- Holds a 300 mL water sample above a membrane filter and lets all of it run down.
- Datum: the top face of the funnel's foot, 49 mm across. A register 46.8 mm in diameter and 1 mm high stands on it, round a 45 mm throat. Cup and foot become one piece, smooth inside.
- Lid: loose, with a 74 mm bore and a skirt 6.5 mm deep, resting on the cup's rim.
- Room: 120 mm above the datum. The next funnel's axis is 105 mm away, and fingers must fit between.
- Loads: hand pressure, and 50 N sideways at the rim. No vacuum above the filter.
- Wiped with ethanol, steamed at 121 °C, sometimes flamed.
- The shop has no deep-drawing press.
- 3,000 a year.

Flaming and steam call for bare metal, and 304 welds cleanly to a stainless foot. Without a drawing press I spin the cup from sheet, which also avoids the long seam of a rolled one. The wall is 1 mm.

The lid sets the outside at 73 mm, with 0.5 mm of play all round. At 92 mm high the straight part holds about 320 mL, so 300 mL does not reach the rim.

The bottom slopes at 25 degrees towards the throat, so the last of the sample runs down. Spinning wants soft corners: the shoulder has a 10 mm radius and the knee 4 mm. After the knee a flat of about 49 mm remains, just enough to sit on the foot's neck.

A 47 mm hole fits over the register with 0.1 mm of play all round. The register is as high as the sheet is thick, so the weld can be made and polished flush from inside. The rim's edges are broken by 0.2 mm.

The model, in FreeCAD:

```python
"""Funnel cup."""

import FreeCAD as App
import Part
from FreeCAD import Vector
from math import cos, radians, sin, tan

BREAK = 0.2  # chamfer on narrow faces
CUP_HOLE = 47
CUP_D, CUP_H, CUP_T = 73, 92, 1  # wall
CUP_FLAT_D, CUP_SLOPE, CUP_KNEE_R, CUP_SHOULDER_R = 51, 25, 4, 10


def bend(centre, r, start, end):
    """An arc in the XZ plane, between two angles in degrees from +x."""
    angles = [radians(a) for a in (start, (start + end) / 2, end)]
    return Part.Arc(*[centre + Vector(r * cos(a), 0, r * sin(a)) for a in angles])


# Centres of the bends, shared by the outside and the inside of the wall
shoulder_z = (CUP_D - CUP_FLAT_D) / 2 * tan(radians(CUP_SLOPE))
knee_centre = Vector(CUP_FLAT_D / 2 - CUP_KNEE_R * tan(radians(CUP_SLOPE / 2)), 0, CUP_KNEE_R)
shoulder_centre = Vector(
    CUP_D / 2 - CUP_SHOULDER_R,
    0,
    shoulder_z + CUP_SHOULDER_R * tan(radians((90 - CUP_SLOPE) / 2)),
)

slope_angle = CUP_SLOPE - 90
knee = bend(knee_centre, CUP_KNEE_R, -90, slope_angle)
shoulder = bend(shoulder_centre, CUP_SHOULDER_R, slope_angle, 0)
inner_knee = bend(knee_centre, CUP_KNEE_R - CUP_T, -90, slope_angle)
inner_shoulder = bend(shoulder_centre, CUP_SHOULDER_R - CUP_T, slope_angle, 0)

# Rim with both edges chamfered
rim = Part.makePolygon([
    shoulder.EndPoint,
    Vector(CUP_D / 2, 0, CUP_H - BREAK),
    Vector(CUP_D / 2 - BREAK, 0, CUP_H),
    Vector(CUP_D / 2 - CUP_T + BREAK, 0, CUP_H),
    Vector(CUP_D / 2 - CUP_T, 0, CUP_H - BREAK),
    inner_shoulder.EndPoint,
])

# Floor, open at the hole
floor = Part.makePolygon([
    inner_knee.StartPoint,
    Vector(CUP_HOLE / 2, 0, CUP_T),
    Vector(CUP_HOLE / 2, 0, 0),
    knee.StartPoint,
])

profile = Part.Wire([
    knee.toShape(),
    Part.makeLine(knee.EndPoint, shoulder.StartPoint),
    shoulder.toShape(),
    *rim.Edges,
    inner_shoulder.toShape(),
    Part.makeLine(inner_shoulder.StartPoint, inner_knee.EndPoint),
    inner_knee.toShape(),
    *floor.Edges,
])

result = Part.Face(profile).revolve(Vector(0, 0, 0), Vector(0, 0, 1), 360)
Part.show(result)
```
